Where the cable leaves our piezo stage, a small housing has to hold it, so that a 20 N tug never reaches the soldered joints inside. Customers see it. 300 a year.

It stands on the frame's upright rear face; heights are from the stage's base, in mm. That face has two M2 threads 19 apart at 12 high, and two Ø2 dowels 9 apart at 12.5 high, standing out 3. An M2 screw head, Ø3.8, stands 1 proud on the centre line at 8 high. Below it the wires come out through an opening 6 wide that reaches up to 5.

The cable is Ø2.2, on the centre line at 6.5. It wears a rubber bush: Ø4.4 over 5 mm, with a Ø5.4 collar, 1 thick, at its inner end. A separate clamp, 16 wide, closes the housing from below up to 6.5, with two M2 screws 10 apart, 7 from the frame. Stay within 15 of the frame and under 16 high.

The load is small, so 6061-T6 is enough; it mills well and anodises evenly where customers look.

The block is 25 mm wide, which leaves 4.4 mm legs beside the 16.2 mm slot for the clamp. It is 10 mm deep: the outer 5 mm grip the bush in half of a Ø4 bore, 0.4 mm under the bush's size, and the inner 5 mm are a room 6 mm wide. There the wires fan out, the collar hooks behind the grip, and the proud screw head finds its place. The block runs from 1.5 to 15 mm high, clear of the bench, and its upper side edges are chamfered 1 mm.

One dowel locates it in a reamed Ø2 hole. The other sits in a slot of 2.04 × 2.6 mm, which keeps the block level and takes up 0.3 mm of pitch error either way. The counterbores are 5 mm deep, so the screw heads are well sunk.

The part in build123d (millimetres):

```python
"""Cable block. The face that lies on the frame is y = 0."""

import math
from build123d import *

THREADS = {2: (1.6, 0.4), 3: (2.5, 0.5), 4: (3.3, 0.7)}  # thread: tap drill, pitch
M2_CLEAR = 2.2
M2_CBORE = 4.2
M2_TAP = 4
M2_DRILL = 5.2
FIT = 0.04  # play of a round piece in its seat
LEAD_IN, POCKET_R = 0.3, 1.5
RELIEF_H = 1.5
EXIT_W = 6
BLOCK_W, BLOCK_L, BLOCK_TOP, BLOCK_CHAMFER = 25, 10, 15, 1
CABLE_Z = 6.5
BLOCK_SCREW_PITCH, BLOCK_SCREW_Z, BLOCK_CBORE_DEPTH = 19, 12, 5
DOWEL_D, DOWEL_L, DOWEL_PITCH, DOWEL_Z, DOWEL_DRILL = 2, 6, 9, 12.5, 4.2
DOWEL_DEPTH = DOWEL_L / 2 + LEAD_IN
DOWEL_SLOT_W, DOWEL_SLOT_L = DOWEL_D + FIT, 2.6
CLAMP_SLOT_W = 16.2
CLAMP_PITCH = 10
CLAMP_SCREW_Y = 7
GRIP_D, GRIP_L, ROOM_H = 4, 5, 4
HIGH = (Align.CENTER, Align.CENTER, Align.MAX)


def pair(pitch, y, x=0):
    """Two places, a pitch apart along x."""
    return [(x + pitch / 2, y), (x - pitch / 2, y)]


def below(z):
    """A plane at height z that faces down, with x as in the product and y reversed."""
    return Plane((0, 0, z), x_dir=(1, 0, 0), z_dir=(0, 0, -1))


def tapped_hole(d=2, tapped=M2_TAP, drilled=M2_DRILL, mouth=None):
    """The room of a blind tapped hole, from z = 0 down."""
    core = THREADS[d][0] / 2
    point = core / math.tan(math.radians(59))
    rim = [(mouth / 2, 0), (d / 2, (d - mouth) / 2)] if mouth else [(d / 2, 0)]
    with BuildPart() as hole:
        with BuildSketch(Plane.XZ):
            Polygon((0, 0), *rim, (d / 2, -tapped), (core, -tapped), (core, -drilled), (0, -drilled - point), align=None)
        revolve(axis=Axis.Z)
    return hole.part


def dowel_hole():
    """The room of a reamed ISO 2338 dowel hole, from z = 0 down."""
    r, depth = DOWEL_D / 2, DOWEL_DEPTH
    with BuildPart() as hole:
        with BuildSketch(Plane.XZ):
            Polygon((0, 0), (r + LEAD_IN, 0), (r, -LEAD_IN), (r, -depth), (r - 0.1, -depth), (r - 0.1, -DOWEL_DRILL), (0, -DOWEL_DRILL - 0.55), align=None)
        revolve(axis=Axis.Z)
    return hole.part


def pocket(x0, x1, y0, y1, radius=POCKET_R):
    with BuildSketch() as s:
        with Locations(((x0 + x1) / 2, (y0 + y1) / 2)):
            RectangleRounded(x1 - x0, y1 - y0, radius)
    return s.sketch


def cable_room():
    """Where the cores fan out, between the frame's rear face and the bush."""
    return pocket(-EXIT_W / 2, EXIT_W / 2, -2 * POCKET_R, BLOCK_L - GRIP_L)


def block_outline():
    """The cable block from the front."""
    with BuildSketch() as s:
        with Locations((0, RELIEF_H)):
            Rectangle(BLOCK_W, BLOCK_TOP - RELIEF_H, align=(Align.CENTER, Align.MIN))
        chamfer(s.vertices().group_by(Axis.Y)[-1], BLOCK_CHAMFER)
    return s.sketch


def dowel_slot():
    """In the cable block, from the front; it lies along the line of the two dowels."""
    with BuildSketch() as s:
        with Locations((-DOWEL_PITCH / 2, DOWEL_Z)):
            SlotOverall(DOWEL_SLOT_L, DOWEL_SLOT_W)
    return s.sketch


with BuildPart() as block:
    with BuildSketch(Plane.XZ):
        add(block_outline())
    extrude(amount=-BLOCK_L)
    with Locations((0, BLOCK_L / 2, CABLE_Z)):
        Box(CLAMP_SLOT_W, BLOCK_L, CABLE_Z, align=HIGH, mode=Mode.SUBTRACT)
        Cylinder(GRIP_D / 2, BLOCK_L, rotation=(90, 0, 0), mode=Mode.SUBTRACT)
    extrude(cable_room(), CABLE_Z + ROOM_H, mode=Mode.SUBTRACT)
    with Locations(*[Pos(x, BLOCK_L, z) * Rot(-90, 0, 0) for x, z in pair(BLOCK_SCREW_PITCH, BLOCK_SCREW_Z)]):
        CounterBoreHole(M2_CLEAR / 2, M2_CBORE / 2, BLOCK_CBORE_DEPTH)
    # hole and slot for the dowels, each with a lead-in
    with Locations(Plane.XZ), Locations((DOWEL_PITCH / 2, DOWEL_Z)):
        add(dowel_hole(), mode=Mode.SUBTRACT)
    with BuildSketch(Plane.XZ):
        add(dowel_slot())
    extrude(amount=-DOWEL_DEPTH, mode=Mode.SUBTRACT)
    chamfer(block.edges(Select.LAST).group_by(Axis.Y)[0], LEAD_IN)
    with Locations(below(CABLE_Z)), Locations(*pair(CLAMP_PITCH, -CLAMP_SCREW_Y)):
        add(tapped_hole(), mode=Mode.SUBTRACT)

result = block.part
```
